- Job: the rear end of a robot's body shell, and the frame of the opening that its batteries slide out through.
- Datum: the body's upright axis; distances rearward, heights above the ground.
- Outer surface, half width and rearmost point: 337 and 540 at height 270; 333 and 490 at 450; 330 and 440 at 520. Each level is a superellipse of exponent 3.5 to 3.2.
- It starts at 410, against two side shells of the same surface. Each has an inward rim there, 14 deep, outboard of 215. Its lower edge is at 240.
- The batteries are 326 wide and stand from 293 to 513.
- A removable door, 400 wide, closes the opening from 286 up. Its screws run forward at 186 to each side: at 498 rearward, 320 high, and at 440 rearward, 470 high.
- Knocks and rain. Two a year.

The surface curves both ways and only two are made a year, so a mould is out. It is sintered in PA12, 4 thick, filled and painted.

The opening is 402 wide and starts at 285, which leaves 1 mm round the door and puts the sill 8 under the batteries. It runs up to the front seam, so the tail is a U: two cheeks joined by a sill 45 high. Across the seam it is about 590 wide. A bead of sealant closes the 1 mm round the door against rain, and is renewed whenever the door has been off.

Where it meets the side shells each cheek has its own rim, 4 thick and 14 deep. Rim on rim gives a wide bonded face, while a butt joint would have only the wall's 4 mm.

Four lugs, 20 high and 16 deep, reach 24 in behind the door's edges. They are printed with the shell and have 3.3 mm pilot holes, 14 deep, so tapping screws hold the door without inserts.

The model, in CadQuery:

```python
"""Base tail. The frame of the opening that the batteries slide through"""

import math
import cadquery as cq

Z = cq.Vector(0, 0, 1)
SIDES = {1: "left", -1: "right"}
FAR = 900
PILOT = 3.3
BASE_WALL = 4
SEAM = 1
BOND_FLANGE = 14
BASE = [(225, 338, -398, 545, 2, 3.5, 0), (270, 337, -390, 540, 2, 3.5, 0), (370, 335, -362, 520, 2, 3.5, 0), (450, 333, -343, 490, 2, 3.4, 0), (520, 330, -328, 440, 2.1, 3.2, 0),
        (560, 323, -317, 395, 2.1, 3, 0), (600, 299, -299, 335, 2.1, 2.5, 0), (650, 265, -267, 262, 2, 2, 0)]
BASE_BOTTOM = 240
BASE_TOP = 640
FLANGE = 4
BASE_SEAMS = (-60, 80, 410)
BATTERY_DOOR_HALF, BATTERY_DOOR_Z, BATTERY_DOOR_SCREWS = 200, 286, [(186, 498, 320), (186, 440, 470)]


def block(x0=-FAR, x1=FAR, y0=-FAR, y1=FAR, z0=0, z1=2 * FAR):
    return cq.Workplane("XY", origin=(x0, y0, z0)).box(x1 - x0, y1 - y0, z1 - z0, centered=False)


def bisect(values, limit):
    """How many of the rising values do not exceed the limit."""
    return sum(value <= limit for value in values)


def accumulate(steps):
    """The running total of the steps, from 0."""
    run = [0]
    for step in steps:
        run.append(run[-1] + step)
    return run


def row_at(rows, u):
    """The row at u, on curves that pass through the rows and never overshoot."""
    k = min(max(bisect([r[0] for r in rows], u) - 1, 0), len(rows) - 2)
    rate = lambda j, i: (rows[j + 1][i] - rows[j][i]) / (rows[j + 1][0] - rows[j][0])

    def slope(j, i):
        p, q = rate(max(j - 1, 0), i), rate(min(j, len(rows) - 2), i)
        return 2 * p * q / (p + q) if p * q > 0 else 0

    h = rows[k + 1][0] - rows[k][0]
    t = (u - rows[k][0]) / h
    return (u, *((1 + 2 * t) * (1 - t) ** 2 * rows[k][i] + t * (1 - t) ** 2 * h * slope(k, i) + t * t * (3 - 2 * t) * rows[k + 1][i] + t * t * (t - 1) * h * slope(k + 1, i) for i in range(1, len(rows[0]))))


def quadrant(a, b, n, count=9):
    fine = [(a * math.cos(t) ** (2 / n), b * math.sin(t) ** (2 / n)) for t in (math.pi / 2 * (1 - math.cos(math.pi * k / 200)) / 2 for k in range(200))] + [(0, b)]
    run = accumulate(math.dist(p, q) for p, q in zip(fine, fine[1:]))
    spots = [(min(bisect(run, s := run[-1] * k / count) - 1, 199), s) for k in range(count + 1)]
    return [tuple(p + (q - p) * (s - run[i]) / (run[i + 1] - run[i]) for p, q in zip(fine[i], fine[i + 1])) for i, s in spots]


def level_ring(row):
    z, half, front, back, n_front, n_back, mid = row
    side = quadrant(half, back - mid, n_back)[::-1] + [(x, -y) for x, y in quadrant(half, mid - front, n_front)[1:]]
    return [cq.Vector(x, mid + y, z) for x, y in side[1:] + [(-x, y) for x, y in side[-2::-1]]]


def hull(ring, rows, way, wall=0, count=14):
    """A smooth solid through the rows. With wall: the room inside it."""
    fine = [row_at(rows, rows[0][0] + (rows[-1][0] - rows[0][0]) * k / 300) for k in range(301)]
    run = accumulate(math.hypot(b[0] - a[0], max(abs(v - u) for u, v in zip(a[1:5], b[1:5]))) for a, b in zip(fine, fine[1:]))
    chosen = [fine[min(bisect(run, run[-1] * k / (count - 1) - 1e-9), 300)] for k in range(count)]
    grid = [ring(row) for row in chosen]
    wires = []
    for k, points in enumerate(grid):
        middle, moved = sum(points, cq.Vector()) * (1 / len(points)), []
        for j, p in enumerate(points):
            inward = (points[(j + 1) % len(points)] - points[j - 1]).cross(way).normalized()
            inward = inward * math.copysign(1, inward.dot(middle - p))
            rise = grid[min(k + 1, len(grid) - 1)][j] - grid[max(k - 1, 0)][j]
            moved.append(p + inward * (wall * min(math.hypot(1, rise.dot(inward) / rise.dot(way)), 3)))
        wires.append(cq.Wire.assembleEdges([cq.Edge.makeSpline(moved, periodic=True, parameters=list(range(len(moved) + 1)))]))
    return cq.Workplane(obj=cq.Solid.makeLoft(wires))


def base_body(wall=0):
    return hull(level_ring, BASE, Z, wall)


def tail_flanges():
    """The ribs inside the base shell, half on each side of the bonded seam, beside the battery door."""
    y, inside = BASE_SEAMS[2], base_body(BOND_FLANGE)
    return [
        block(*sorted((side * (BATTERY_DOOR_HALF + 15), side * FAR)), y - FLANGE, y + FLANGE, BASE_BOTTOM - 10, BASE_TOP - 20).cut(inside)
        for side in SIDES
    ]


def battery_door_lugs():
    return [block(*sorted((side * (x - 10), side * (x + 70))), y - 16, y, z - 10, z + 10) for x, y, z in BATTERY_DOOR_SCREWS for side in SIDES]


room = base_body(BASE_WALL)
for flange in tail_flanges():
    room = room.cut(flange)

panel = (
    base_body()
    .intersect(block(y0=BASE_SEAMS[2], z0=BASE_BOTTOM, z1=BASE_TOP))
    .cut(room)
    .cut(block(-BATTERY_DOOR_HALF - SEAM, BATTERY_DOOR_HALF + SEAM, z0=BATTERY_DOOR_Z - SEAM))
)

lug_room = base_body(2)
for lug in battery_door_lugs():
    panel = panel.union(lug.intersect(lug_room))

for x, y, z in BATTERY_DOOR_SCREWS:
    panel = panel.cut(cq.Workplane("XZ", origin=(0, y + 1, 0)).pushPoints([(x, z), (-x, z)]).circle(PILOT / 2).extrude(15))

result = panel
```
